This part carries 250 A rms from the top of a thyristor stack down to a copper track beside it. Take the circuit's centre as datum and the track's top as height zero: the stack's contact plate covers x -24 to -9, y -4.2 to 10.8 at height 2.2 mm, less a 5 mm corner cut at (-24, 10.8), and the track spans x ±6.5. The chip's edge at x -7.5, up to 1.1 mm high, and a second strap beyond the line from (-1.4, -6.4) to (10, 5) can both be 1,200 V away and need 1 mm of gel. Heat cycles run from -40 to 125 °C, and 40,000 are made yearly.

A stepped strip of copper, 9 x 1 mm, does this in one piece. Its free part is only about 6 mm long, so it has near 12 microhms and loses under 1 W at 250 A.

The head lies 13 mm along the plate and stays clear of the cut corner. The step is 2.2 mm, equal to the height between the landings, so each end keeps the same 0.1 mm layer of solder. The slope runs at 45° and starts beyond the chip's edge, which it clears by 1.2 mm.

The toe has 3.2 mm of flat on the track and ends 1.3 mm short of the second strap, seen from above. A progressive die notches, bends and parts the strip. Inside radii of 1 mm equal its thickness, which soft copper takes without cracking.

The model, in build123d:

```python
"""Cathode clip.

Drawn along y and centred across x, with the track's top at z = 4.33. In the brief's terms,
x is minus the y drawn here, y is the x drawn here plus 0.5, and height is z less 4.33.
"""

from build123d import *

BASE_T = 3
SOLDER = 0.1  # each layer
CERAMIC_T = 0.63
FOIL_T = 0.3
FOIL_Z = BASE_T + SOLDER
CERAMIC_Z = FOIL_Z + FOIL_T
TRACK_Z = CERAMIC_Z + CERAMIC_T
COPPER_Z = TRACK_Z + FOIL_T
TOE_Z = COPPER_Z + SOLDER  # underside of all that is soldered to a track
CHIP_T = 0.4
SPACER_T = 0.5
PLATE_T = 1
CLIP_W = 9
CLIP_T = 1
CLIP_R = 1
CLIP_HEAD_X, CLIP_KNEE_X, CLIP_TOE_X = 22, 6.8, 0.8
BRIDGE_KNEE_X = -8.5
BRIDGE_TOE_X = -16.3
CHIP_Z = TOE_Z + SPACER_T + SOLDER
PLATE_Z = CHIP_Z + CHIP_T + SOLDER
CLIP_Z = PLATE_Z + PLATE_T + SOLDER
CLIP_DROP = CLIP_Z - TOE_Z
CLIP_LINE, BRIDGE_LINE = ([(y, z + CLIP_T / 2) for y, z in [(CLIP_HEAD_X, CLIP_Z), (knee, CLIP_Z), (knee - CLIP_DROP, TOE_Z), (toe, TOE_Z)]]
                          for knee, toe in ((CLIP_KNEE_X, CLIP_TOE_X), (BRIDGE_KNEE_X, BRIDGE_TOE_X)))
line = CLIP_LINE
thickness = CLIP_T
radius = CLIP_R
width = CLIP_W

with BuildPart() as bent:
    with BuildSketch(Plane.YZ):
        with BuildLine():
            FilletPolyline(line, radius=radius + thickness / 2)
        trace(line_width=thickness)
    extrude(amount=width / 2, both=True)

result = bent.part
```
